Between two welded-on stainless 304 flanges, a straight vacuum line has to bridge 114.6 mm, measured from one socket floor to the other; both sockets are 38.4 mm in diameter and 1.4 mm deep. It must leave at least 34 mm clear and carry 1 bar from outside plus 100 N sideways, acting 3.7 mm beyond its far end while the near end is held. Sixty a year are wanted, for dry nitrogen and air, with bakes to 120 °C.

A stock size does this job: 38.1 mm tube drops into the 38.4 mm sockets with 0.15 mm all round. I choose a 1.6 mm wall, which leaves 34.9 mm clear.

The wall is there for welding and handling more than for strength. The side load acts 118.3 mm from the held end, so the moment is 11.8 N m. On a section modulus of 1,607 mm³ that makes 7.4 MPa. The atmosphere adds a hoop stress of 0.1 x 19.05 / 1.6, or 1.2 MPa. Both are small for 304, which also matches the flanges for the weld.

The tube is sawn and both ends are faced square to 114.6 mm. Square ends sit flat on the socket floors, which keeps the two flanges parallel and leaves no gap under the weld.

CAD program (OpenSCAD, mm):

```openscad
// Tube.

$fn = 96;

socket_floor = 3.7;
tube_d = 38.1;
nipple_l = 122;
tube_wall = 1.6;
tube_bore = tube_d - 2 * tube_wall;
tube_l = nipple_l - 2 * socket_floor;
eps = 0.01;

difference() {
    cylinder(d = tube_d, h = tube_l);
    translate([0, 0, -eps])
        cylinder(d = tube_bore, h = tube_l + 2 * eps);
}
```
